- Keeps the fixed ball bearing of a lead screw in its seat, in a machine that moves a child's leg.
- Datum: the screw's axis, in the face of the bearing block. The face is 42 mm wide and reaches 23 mm below and 17 mm above the axis.
- The bearing is 26 mm outside and flush with the face. Its inner ring, up to 15.1 mm across, turns with the screw. The screw is 13 mm thick here and grows to 16 mm from 4 mm in front of the face.
- Two M3 threads lie in the face, 17 mm to each side of the axis.
- Thrust away from the block: 450 N at most.
- A moving carriage passes with walls 50 mm apart, and screw heads on it come to 6 mm from the face.
- Under a cover, dry. 300 a year.

The plate has to hold the outer ring and leave the inner one free. A 21 mm hole does both: it overlaps the 26 mm ring by 2.5 mm all round and clears the turning parts.

Sheet steel of 2 mm, laser-cut and zinc plated, needs no tool. With M3 pan heads it stands 4.4 mm proud, inside the 6 mm allowed. At 44 x 30 mm it passes between the carriage's walls with 3 mm on each side.

Each screw takes 225 N. The ring's edge bears about 4.3 mm inside the screws, so the two 4.5 mm strips beside the hole see 225 x 4.3 / 6 = 160 MPa, with the ends taken as hinged. That is close to what mild steel stands; clamping the ends flat on the face relieves it. The corners are rounded to 6 mm.

CAD program (OpenSCAD, mm):

```openscad
// Retainer.

$fn = 96;

CLEAR_3 = 3.4;
SHEET = 2;
NOSE_HALF = 21;
BEARING = [26, 8];
BEARING_RELIEF = 21;
RETAINER_SCREWS = 17;

CORNER = 6;
eps = 0.01;

module rounded_rectangle(size, r) {
    offset(r = r)
        square([size[0] - 2 * r, size[1] - 2 * r], center = true);
}

module retainer() {
    difference() {
        linear_extrude(height = SHEET)
            rounded_rectangle([2 * NOSE_HALF + 2, BEARING[0] + 4], CORNER);

        translate([0, 0, -eps])
            cylinder(h = SHEET + 2 * eps, d = BEARING_RELIEF);

        for (x = [-RETAINER_SCREWS, RETAINER_SCREWS])
            translate([x, 0, -eps])
                cylinder(h = SHEET + 2 * eps, d = CLEAR_3);
    }
}

retainer();
```
